A stage's encoder and connector board need a closed room behind the motor, 450 a year, in a dry laboratory. With the shaft's axis as datum, the room must hold an encoder 24 mm across and 11 long, with ears out to x = ±19.5, on the front plate, and from the rear a 44 × 26 mm board whose face lies 6 mm inside the end cover, with 9.6 mm of board, sockets and plugs ahead of that and some 10 mm for leads to bend; M3 screws at (±25, ±15.5) run from the end cover through to the front plate. Outside, the end cover measures 63 × 42.4 mm, and a 1.5 mm sheet cover must lie flush on the +x side from x = 9.5 outward, held by M2 screws 5 mm long at x = 17.5, above and below, 9 and 30.5 mm from the rear end.

Encoder, bending room, plugs, board and connector add up to 11 + 10 + 9.6 + 6 = 36.6 mm, so I make the tube 39 mm long. At 450 a year no die is worth its cost for so short a piece, and I mill it from 6061.

The room is 55 × 32 mm and is cut half from each end, so the cutter reaches only 19.5 mm. Its corner radii of 6 mm allow a stout tool. The corners are cut off by 7.5 mm, which leaves metal for the four long screws, 1.5 mm at the thinnest.

On the +x side, the outside steps in by 1.5 mm above and below for the sheet cover, from x = 8 outward, which leaves a gap of 1.5 mm at the sheet's edges, with a further 0.2 mm of play at the flank. The walls under the M2 screws are 3.7 mm thick. A 5 mm screw through 1.5 mm of sheet enters 3.5 mm and stays out of the room.

The model, in CadQuery:

```python
"""Housing tube. z = 0 is the rear end."""

import cadquery as cq

CLEAR = {1.6: 1.8, 2: 2.4, 2.5: 2.9, 3: 3.4, 6: 6.6}
HOUSING_W, HOUSING_H, HOUSING_CORNER = 63, 42.4, 4.5
TUBE_L = 39
TIE_X, TIE_Y = 25, 15.5
REBATE_X, COVER_T, COVER_PLAY = 8, 1.5, 0.2
COVER_SCREW_X, COVER_SCREW_Z = 17.5, (9, 30.5)  # z from the tube's rear end
ROOM_W, ROOM_H, ROOM_CORNER, ROOM_R = 55, 32, 7.5, 6
REBATE_H = HOUSING_H / 2 - COVER_T


def both_halves(upper):
    return upper + [(x, -y) for x, y in reversed(upper)]


HOUSING_OUTLINE = both_halves([
    (HOUSING_W / 2 - COVER_T - COVER_PLAY, REBATE_H - HOUSING_CORNER + 0.4),
    (HOUSING_W / 2 - COVER_T - COVER_PLAY - HOUSING_CORNER + 0.4, REBATE_H), (REBATE_X, REBATE_H), (REBATE_X, HOUSING_H / 2),
    (HOUSING_CORNER - HOUSING_W / 2, HOUSING_H / 2), (-HOUSING_W / 2, HOUSING_H / 2 - HOUSING_CORNER)])

room = (
    cq.Workplane("XY")
    .rect(ROOM_W, ROOM_H)
    .extrude(TUBE_L)
    .edges("|Z")
    .chamfer(ROOM_CORNER)
    .edges("|Z")
    .fillet(ROOM_R)
)

cover_screw_holes = (
    cq.Workplane("XZ")
    .pushPoints([(COVER_SCREW_X, z) for z in COVER_SCREW_Z])
    .circle(2 / 2)
    .extrude(HOUSING_H / 2, both=True)
)

tube = (
    cq.Workplane("XY")
    .polyline(HOUSING_OUTLINE)
    .close()
    .extrude(TUBE_L)
    .cut(room)
    .faces(">Z")
    .workplane(origin=(0, 0, TUBE_L))
    .rect(2 * TIE_X, 2 * TIE_Y, forConstruction=True)
    .vertices()
    .hole(CLEAR[3])
    .cut(cover_screw_holes)
)

result = tube
```
